- Holds the laminated core of a wheel motor on its fixed shaft. z = 0 is the middle of the shaft seat.
- Shaft: 23.98 across, z -10 to 10, between a collar and a circlip; a 6 mm wide key stands 2.5 proud.
- Core: 65 bore, z -18.5 to 21.5, welded into one block and glued to its seat. One tab, 5 wide and 1.3 high, points inward along its whole length, in line with the key. It needs an end stop at z = -18.5, no more than 68.2 across.
- A turning boss enters from the minus side as far as z = -19. It is 56 across there and 56.8 at z = -23.5.
- On the plus side, wire bundles up to 5 mm run from the shaft to the core's end face and must be tied down. A turning boss 51 across starts at z = 20.
- Torque 22 N m, both ways; about 50 W of heat in the core.
- Yearly need: 3,000.

The carrier must pass 22 N m from tab to key, conduct heat and leave room at both ends. Die-cast A380 does this with little cutting; only the seats, the hub's ends, the flange's rim and stop face, the keyway and the tab slot are machined.

A 4 mm web joins a 34 mm hub to an outer ring 3 to 3.7 mm thick, with a drafted hollow on each side. The minus hollow clears the turning boss by about 1.3 mm. The key presses on 12 × 2.5 mm of hub: 1,833 N / 30 = 61 MPa, which the casting bears.

A 68 mm flange stops the core. The ring ends at z = 15.5, inside the core, so wires can pass over it beside the other boss. The last 6 mm of core hang on its welds. The web has nine round windows, and each spoke between them has two 3 mm holes for a cable tie.

CAD program (OpenSCAD, mm):

```openscad
// Stator carrier.

$fn = 180;
eps = 0.01;

LEAD = 0.5;  // lead-in chamfer of the seats
SLIP = 0.04;  // clearance of the core's bonded seat
CAST_DRAFT = 2.5;
STATOR_BORE = 65;
// the core: thickness and number of its sheets, z of its foot
SHEET = 0.5;
SHEETS = 80;
STACK_FOOT = -18.5;
STACK_L = SHEET * SHEETS;
// keys each lamination to the carrier
TAB_W = 5;
TAB_H = 1.3;
TAB_PLAY = 0.1;
HUB_BORE = 24;
HUB_Z = 10;
KEY_W = 6;
HUB_KEY_DEPTH = 2.8;
HUB_D = 34;
WEB_T = 4;
CARRIER_BORE = 59;
CARRIER_FILLET = 1;
CARRIER_FLANGE_D = 68;
CARRIER_FLANGE_T = 5;
CARRIER_TOP = 15.5;  // ends inside the core, which leaves the wires a way past the turning boss on the plus side
WINDOWS = 9;
WINDOW_R = 23;
WINDOW_D = 7;
// two holes in each spoke for a cable tie
TIE_ANGLE = 65;
TIE_HOLE_D = 3;
TIE_SPAN = 5.8;

seat = STATOR_BORE - SLIP;
foot = STACK_FOOT - CARRIER_FLANGE_T;

// A section to revolve, through corners [diameter, z]
module half_section(corners) {
    polygon([for (c = corners) [c[0] / 2, c[1]]]);
}

// A hole through the web, of diameter d at its lower face and wider towards the upper one
module drafted_hole(d) {
    draft = tan(CAST_DRAFT);
    translate([0, 0, -WEB_T / 2 - eps])
        cylinder(h = WEB_T + 2 * eps,
                 r1 = d / 2 - draft * eps,
                 r2 = d / 2 + draft * (WEB_T + eps), $fn = 72);
}

// What the die forms in the carrier: a drafted hollow each side of the web, the windows and the tie's holes
module carrier_hollows() {
    slope = 2 * tan(CAST_DRAFT);
    web = WEB_T / 2;
    end = 2 * CARRIER_FILLET - foot;  // keeps the rounded outer corners clear of the carrier

    for (side = [0, 1])
        mirror([0, 0, side])
            rotate_extrude()
                offset(r = CARRIER_FILLET, $fn = 48)
                    offset(delta = -CARRIER_FILLET)
                        half_section([
                            [HUB_D + slope * (HUB_Z - end), end],
                            [HUB_D + slope * (HUB_Z - web), web],
                            [CARRIER_BORE + slope * (web + STACK_FOOT), web],
                            [CARRIER_BORE + slope * (end + STACK_FOOT), end]
                        ]);

    for (i = [0 : WINDOWS - 1]) {
        rotate([0, 0, TIE_ANGLE + (i + 0.5) * 360 / WINDOWS])
            translate([WINDOW_R, 0, 0])
                drafted_hole(WINDOW_D);
        rotate([0, 0, TIE_ANGLE + i * 360 / WINDOWS])
            for (side = [-1, 1])
                translate([WINDOW_R + side * TIE_SPAN / 2, 0, 0])
                    drafted_hole(TIE_HOLE_D);
    }
}

difference() {
    rotate_extrude()
        half_section([
            [HUB_BORE, -HUB_Z + LEAD],
            [HUB_BORE + 2 * LEAD, -HUB_Z],
            [2 * WINDOW_R, -HUB_Z],
            [2 * WINDOW_R, foot],
            [CARRIER_FLANGE_D, foot],
            [CARRIER_FLANGE_D, STACK_FOOT],
            [seat, STACK_FOOT],
            [seat, CARRIER_TOP - LEAD],
            [seat - 2 * LEAD, CARRIER_TOP],
            [2 * WINDOW_R, CARRIER_TOP],
            [2 * WINDOW_R, HUB_Z],
            [HUB_BORE, HUB_Z]
        ]);

    carrier_hollows();

    // Keyway in the hub and slot for the laminations' tabs
    linear_extrude(2 * STACK_L, center = true) {
        translate([-KEY_W / 2, 0])
            square([KEY_W, HUB_BORE / 2 + HUB_KEY_DEPTH]);
        translate([-(TAB_W + TAB_PLAY) / 2, STATOR_BORE / 2 - TAB_H - 2 * TAB_PLAY])
            square([TAB_W + TAB_PLAY, TAB_W]);
    }
}
```
